Fingers turn this grip to set a small air-throttling needle over ten turns. The needle ends in an M4 thread with a shoulder, above which stands a knurled pin 2.81 mm in diameter and 3 mm long; the grip seats on that shoulder and must never slip or come off. Below it on the thread is a lock nut 9 mm across flats, which a ring spanner has to reach from above with the grip in place. The machine is indoors, with some oil about, and 12,000 are needed a year.

The spanner sets the size: the grip must pass through a 9 mm ring, so I make it 7.5 mm across at the base. It is 4.5 mm high, enough for two fingertips.

So small a grip needs teeth for oily fingers. Eighteen flutes, about 0.26 mm deep, run up its side. Die casting in zinc forms them and the hole in one shot, and the metal holds a press fit without creeping loose as a plastic would. Tumbling and nickel plating finish it.

Side and flutes lean 1.5 degrees inward toward the top, so the die round them lifts straight off upward.

The hole tapers from 2.75 mm in diameter at the base to 2.7 mm at its closed end, 0.06 to 0.11 mm under the pin. A small zinc casting varies by about 0.02 mm either way, so with a hole only 0.01 mm under the pin some grips would go on loose. Here at least 0.04 mm is left, and the knurl bites in every grip. The taper also lets the core that forms the hole draw out. The hole is 3.2 mm deep, so the base seats on the shoulder before the pin reaches the end. That leaves a closed top 1.3 mm thick.

CAD program (build123d, mm):

```python
"""Knob."""

import math
from build123d import *

SMALL_EDGE = 0.2
DRAFT = 1
KNOB_D = 7.5
KNOB_H = 4.5
KNOB_FLUTES = 18
FLUTE_D = 0.7
KNOB_HOLE_D = 2.75  # at the base; the knurled pin is 2.81
KNOB_HOLE_END_D = 2.7  # the taper is the core's draft
KNOB_PIN_L = 3
ON_BASE = (Align.CENTER, Align.CENTER, Align.MIN)


def tan(degrees):
    return math.tan(math.radians(degrees))


with BuildPart() as knob:
    Cone(KNOB_D / 2, KNOB_D / 2 - KNOB_H * tan(1.5 * DRAFT), KNOB_H, align=ON_BASE)
    chamfer(knob.edges().sort_by(Axis.Z)[-1], 2 * SMALL_EDGE)
    with PolarLocations(KNOB_D / 2 + FLUTE_D / 8, KNOB_FLUTES, start_angle=180 / KNOB_FLUTES):
        Cylinder(FLUTE_D / 2, 3 * KNOB_H, rotation=(0, -1.5 * DRAFT, 0), mode=Mode.SUBTRACT)
    Cone(KNOB_HOLE_D / 2, KNOB_HOLE_END_D / 2, KNOB_PIN_L + SMALL_EDGE, align=ON_BASE, mode=Mode.SUBTRACT)

result = knob.part
```
